Three hoses join the underside of a chiller's vented HDPE water tank, each through one of these spigots, which makes 900 a year. Each sits in a 16 mm hole in the tank's 4 mm floor and points down through a 30 mm hole in the foam and shelf below, whose underside lies 7.5 mm under the tank; there it takes a hose of 10 mm bore and 16 mm outside diameter with a clip 8 mm wide, and one of the three must also carry a 12 mm HDPE pipe that stands up inside the tank. The water is deionised, up to 50 °C, at no more than 0.5 bar and 6.4 l/min, and the joint to the tank can't be reached once the tank is on its shelf.

A joint that nobody can reach later shouldn't depend on a gasket. I turn the spigot from HDPE rod and spin weld it to the tank, which is the same plastic. Welding face, pilot and socket are cut in one chucking, so they run true when the part is spun.

The pilot ends flush with the tank's floor, so that no rim holds water back. The weld melts away about 0.5 mm, and a pilot as long as the floor is thick would end proud by that much, so this one is 3.5 mm long. It is 15.8 mm across, because at the hole's own 16 mm it would have no play to spin. The flange is 28 mm across: it gives a welded ring 6 mm wide and still passes the 30 mm hole.

Once welded, the barb starts 13.5 mm under the tank, 6 mm below the shelf, where hose and clip can be fitted. Its two teeth lie beyond the clip. The 7 mm bore leaves 1.5 mm of plastic under the clip, and the water runs at 107 ml/s / 38 mm² = 2.8 m/s.

A 12 mm socket, 9.5 mm deep, takes the standing pipe. Only one spigot uses it, but with it in all three there is one part to make and none to mix up.

The part in build123d (millimetres):

```python
"""Tank spigot, drawn upside down: z = 0 is the tank's underside before welding, and z points down."""

import math
from build123d import *

Z = Vector(0, 0, 1)
ORIGIN = Vector(0, 0, 0)
CUT = Mode.SUBTRACT
BREAK = 0.3
LEAD_IN = 0.5
TANK_WALL = 4
SPIGOT_HOLE = 16
SPIGOT_DROP = 14
SPIGOT_BORE = 7
SPIGOT_FLANGE = 4
SPIGOT_SOCKET = 6
WELD_PLAY = 0.2  # the pilot spins in its hole
WELD_MELT = 0.5  # the spin weld draws the part in by this much
STANDPIPE_D = 12
HOSE_D = 16
BARB_D = 10
BARB_LENGTH = 22
BARB_TEETH = 2
BARB_PITCH = 4.5
BARB_RISE = 0.5


def boss(d, start, end, at=ORIGIN, axis=Z, mode=Mode.ADD):
    """A cylinder from start to end, measured from at along axis."""
    add(Solid.make_cylinder(d / 2, abs(end - start), Plane(Vector(at) + axis * min(start, end), z_dir=axis)), mode=mode)


def bore(d, start, end, at=ORIGIN, axis=Z):
    boss(d, start, end, at, axis, CUT)


def rounded(points, radii):
    """The lines and arcs through points, with a radius for each corner between the ends."""
    points, edges = [Vector(p) for p in points], []
    last = points[0]
    for before, corner, after, radius in zip(points, points[1:], points[2:], radii):
        inward, onward = (corner - before).normalized(), (after - corner).normalized()
        half_turn = math.radians(inward.get_angle(onward)) / 2
        start, end = corner - inward * radius * math.tan(half_turn), corner + onward * radius * math.tan(half_turn)
        if (start - last).length > 1e-6:
            edges.append(Edge.make_line(last, start))
        if radius:
            edges.append(Edge.make_three_point_arc(start, corner + (onward - inward).normalized() * radius * (1 / math.cos(half_turn) - 1), end))
        last = end
    return [*edges, Edge.make_line(last, points[-1])]


def outline_of(points):
    """A face on XY through (x, y) or (x, y, corner radius); the first corner is sharp."""
    return Face(Wire(rounded([p[:2] for p in (*points, points[0])], [p[2] if len(p) > 2 else 0 for p in points[1:]])))


def turned(*profile, place=Location(), mode=Mode.ADD):
    """A profile of (r, z) or (r, z, corner radius), revolved about z."""
    add(place * Solid.revolve(Plane.XZ * outline_of(profile), 360, Axis.Z), mode=mode)


def pilot(d, length, shoulder=0):
    """A spigot under a shoulder, with a lead-in."""
    end = shoulder - length
    turned((0, end), (d / 2 - LEAD_IN, end), (d / 2, end + LEAD_IN), (d / 2, shoulder), (0, shoulder))


def collar(d, start, end):
    """A cylinder whose edge at end is broken."""
    turned((0, start), (d / 2, start), (d / 2, end - math.copysign(BREAK, end - start)), (d / 2 - BREAK, end), (0, end))


def barb(place):
    """A spigot for 10 mm hose, from its root along z; the clip sits behind its teeth."""
    r, end = BARB_D / 2, BARB_LENGTH
    roots = [end - k * BARB_PITCH for k in range(BARB_TEETH, 0, -1)]
    teeth = [point for z in roots for point in ((r, z), (r + BARB_RISE, z + BARB_RISE), (r + BARB_RISE, z + 2 * BARB_RISE))]
    turned((0, 0), (r, 0), *teeth, (r - BREAK, end), (0, end), place=place)


def weld_spigot(wall):
    """Once welded, its pilot ends flush with the inside of the wall."""
    pilot(SPIGOT_HOLE - WELD_PLAY, wall - WELD_MELT)
    collar(28, 0, SPIGOT_FLANGE)
    collar(HOSE_D, SPIGOT_FLANGE, SPIGOT_DROP)
    barb(Pos(0, 0, SPIGOT_DROP))
    bore(SPIGOT_BORE, -wall, SPIGOT_DROP + BARB_LENGTH)


with BuildPart() as part:
    weld_spigot(TANK_WALL)
    bore(STANDPIPE_D, -TANK_WALL, SPIGOT_SOCKET)

result = part.part
```
